This part joins a telescoping rail's extension to the rear rack post, holds a latch there, and stops the rail when it closes. Measure x from the post toward the front, y inward from the rail's outer face, z from mid-height, in mm.

- Two pegs with 3.5 tails at y 8.5, z ±15.875; an 8.2 press-in nut midway.
- Upright 4 latch pin at x 11, y 12, 40 under its head; hook 21 high passes the outer face at x 14 to 24, from x 11 when open, and rests on the end plate's edge at y 15.3 when shut; 1 mm spring leg bears at x 7.7, z 3.2.
- Extension: 1.2 sheet channel, 37.2 high, y 1.45 to 15.3, ending at x 26. Its open side faces outward, with 28.8 between the lips.
- Closed, the outer rail and a guide plate (y 2.9 to 4.1) both end at x 47; the stop acts on the guide.
- 30 N down, 200 N along the rail.
- Unit height 43.66.
- Quantity: 50,000 a year.

I make the bracket from 1.2 mm galvanised DX51D in a progressive die, then tumble it. Its head has an end plate for pegs and nut, two flanges for the latch pin and a window for the hook.

Two fingers grip the extension from outside, which makes the bracket 39.6 high there; the end plate is 43 high, within the unit's 43.66. Each takes two 2.5 mm rivets, 8 mm apart. The fingers end at x 45, so they stay 2 mm short of the outer rail when it closes.

The stop comes from the same sheet. The web narrows to a neck 20 mm wide and turns inward, with its face at x 47. At that width it fits between the extension's lips, and it reaches in to y 13, well past the guide plate it has to meet. The 200 N then goes along the neck into the head. The guide presses about 2.9 mm in from the middle of the web, so the neck also bends: 200 × 2.9 / (20 × 1.2² / 6) = 121 MPa, or about 130 MPa with the direct push, and DX51D usually yields above 200 MPa.

The model, in FreeCAD:

```python
"""Rear bracket. x from the rear post toward the front, y inward from the outer face, z from mid-height. Two fingers are riveted on the extension; the neck turns in as a stop."""

import FreeCAD as App
import Part
from FreeCAD import Vector

T = 1.2  # sheet
R = 1.2  # inside radius of its bends
BEND = R + T
CORNER = 0.8  # of punched outlines
RELIEF = 1.4  # slots beside bends
PLAY = 0.25  # a side, between pieces that slide
LENGTH = 660  # over the end plates, closed; the posts stand 15 further apart at least, to let the claws in
RIVET_HOLE = 2.6
RACK_HOLES, RACK_OPENING, PEG_PITCH, PEG_Y = 465.1, 450, 31.75, 8.5
POST_EDGE = PEG_Y + (RACK_HOLES - RACK_OPENING) / 2
FLOAT = 1
HEIGHT = 40
OUTER_END = 613
PEGS = [(PEG_Y, -PEG_PITCH / 2), (PEG_Y, PEG_PITCH / 2)]
PEG_HOLE = 3.6
NUT_HOLE = 8.1
PLATE_HEIGHT, PLATE_DEPTH = 43, POST_EDGE + PLAY - FLOAT  # the shut hook rests on its edge
HEAD_START = 4.2
PIVOT_X, PIVOT_Y = 11, 12
PIN_HOLE = 4.2
BOSS = 4.5  # radius of the metal round the pin
WIRE = 1
COIL_R = 2.8
SPRING_FOOT = (PIVOT_X - COIL_R, -0.5, 3.2)  # tip of the leg that lies in a notch of the head, clear of the screw in the nut
HOOK_HALF = 10.5
WINDOW_START = 10
WINDOW_END = 24.5
EXT_PLAY = 0.2
EXT_HALF = HEIGHT / 2 - T - EXT_PLAY
BRACKET_HEIGHT = 2 * (EXT_HALF + T)
NECK_HALF, NECK_START, SHOULDER = 10, 43, 31  # from the rear post
NECK_DEPTH, FINGER_END, FINGER_EDGE = 13, 45, 13
BRACKET_RIVETS = [(x, (BEND + T + FINGER_EDGE) / 2) for x in (32, 40)]  # in each finger


def both_sides(half):
    """An outline that is symmetric about mid-height, from its upper half."""
    return half + [(x, -z) for x, z in reversed(half)]


def prism(points, direction):
    """Solid from a closed outline of straight lines."""
    return Part.Face(Part.makePolygon(points + points[:1])).extrude(direction)


def rounded(shape, radius, midpoints):
    """Fillet the edges that have these midpoints."""
    points = [Vector(*p) for p in midpoints]
    edges = [e for e in shape.Edges if any(e.CenterOfMass.distanceToPoint(p) < 0.001 for p in points)]
    return shape.makeFillet(radius, edges)


def web_opening(x, z, width, height, radius):
    """Punch through the web, centred on x and z, with round corners."""
    box = Part.makeBox(width, T, height, Vector(x - width / 2, 0, z - height / 2))
    corners = [(x + i * width / 2, T / 2, z + k * height / 2) for i in (-1, 1) for k in (-1, 1)]
    return rounded(box, radius, corners)


def angle(plate, web, depth, height):
    """Strip that starts in the web and turns in at x = plate, with round free corners."""
    inside = plate + (T if web > plate else -T)
    outline = [(plate, 0), (web, 0), (web, T), (inside, T), (inside, depth), (plate, depth)]
    strip = prism([Vector(x, y, -height / 2) for x, y in outline], Vector(0, 0, height))
    strip = rounded(strip, R, [(inside, T, 0)])
    strip = rounded(strip, BEND, [(plate, 0, 0)])
    return rounded(strip, 2, [((plate + inside) / 2, depth, z) for z in (-height / 2, height / 2)])


def head(end, height, flange):
    """Side plate with its pivot flanges and the hook's window, and the end plate with the holes for pegs and nut."""
    lug, top, half = PIVOT_X + BOSS, PIVOT_Y + BOSS, HOOK_HALF + PLAY
    length = end - HEAD_START
    middle = HEAD_START + length / 2

    # side plate, bent to a channel
    inner = height / 2 - T
    inside = Part.makeBox(length, top, 2 * inner, Vector(HEAD_START, T, -inner))
    inside = rounded(inside, R, [(middle, T, -inner), (middle, T, inner)])
    channel = Part.makeBox(length, top, height, Vector(HEAD_START, 0, -height / 2))
    channel = rounded(channel, BEND, [(middle, 0, -height / 2), (middle, 0, height / 2)])
    channel = channel.cut(inside)

    # outline of the flanges
    points = [(HEAD_START, 0), (end, 0), (end, flange), (lug + 3, flange), (lug, top), (HEAD_START, top)]
    outline = prism([Vector(x, y, -height) for x, y in points], Vector(0, 0, 2 * height))
    outline = rounded(outline, 2, [(x, y, 0) for x, y in points[3:]])
    pivot = Part.makeCylinder(PIN_HOLE / 2, 2 * height, Vector(PIVOT_X, PIVOT_Y, -height))

    # openings in the web
    reliefs = []
    side, tip = Vector(RELIEF / 2, 0, 0), Vector(0, 0, RELIEF / 2)
    for z in (height / 2, -height / 2):
        low = Vector(HEAD_START - RELIEF / 2, 0, z - BEND)
        high = Vector(HEAD_START - RELIEF / 2, 0, z + BEND)
        slot = Part.Wire([
            Part.LineSegment(low + side, high + side).toShape(),
            Part.Arc(high + side, high + tip, high - side).toShape(),
            Part.LineSegment(high - side, low - side).toShape(),
            Part.Arc(low - side, low - tip, low + side).toShape(),
        ])
        reliefs.append(Part.Face(slot).extrude(Vector(0, T, 0)))
    window = web_opening((WINDOW_START + WINDOW_END) / 2, 0, WINDOW_END - WINDOW_START, 2 * half, CORNER)
    notch = web_opening(
        WINDOW_START, SPRING_FOOT[2], 2 * (WINDOW_START - SPRING_FOOT[0]) + WIRE, RELIEF, WIRE / 2
    )

    # holes in the end plate
    holes = [Part.makeCylinder(PEG_HOLE / 2, T, Vector(0, y, z), Vector(1, 0, 0)) for y, z in PEGS]
    holes.append(Part.makeCylinder(NUT_HOLE / 2, T, Vector(0, PEG_Y, 0), Vector(1, 0, 0)))

    body = channel.common(outline).cut(pivot)
    body = body.fuse(angle(0, HEAD_START, PLATE_DEPTH, PLATE_HEIGHT)).removeSplitter()
    for opening in reliefs + [window, notch] + holes:
        body = body.cut(opening)
    return body.removeSplitter()


wall, neck = LENGTH - OUTER_END, NECK_START + 1
part = head(SHOULDER, BRACKET_HEIGHT, FINGER_EDGE)

# fingers
for z in (EXT_HALF, -EXT_HALF - T):
    finger = Part.makeBox(
        FINGER_END - SHOULDER, FINGER_EDGE - BEND - T, T, Vector(SHOULDER, BEND + T, z)
    )
    finger = rounded(finger, 2, [(FINGER_END, y, z + T / 2) for y in (BEND + T, FINGER_EDGE)])
    part = part.fuse(finger).removeSplitter()

for x, y in BRACKET_RIVETS:
    part = part.cut(Part.makeCylinder(RIVET_HOLE / 2, 2 * BRACKET_HEIGHT, Vector(x, y, -BRACKET_HEIGHT)))

# neck
outline = both_sides([(SHOULDER, BRACKET_HEIGHT / 2 - BEND - T), (NECK_START, NECK_HALF), (neck, NECK_HALF)])
shoulder = prism([Vector(x, 0, z) for x, z in outline], Vector(0, T, 0))
shoulder = rounded(shoulder, 2, [(NECK_START, T / 2, z) for z in (-NECK_HALF, NECK_HALF)])
part = part.fuse(shoulder).fuse(angle(wall, neck, NECK_DEPTH, 2 * NECK_HALF))

result = part.removeSplitter()
Part.show(result)
```
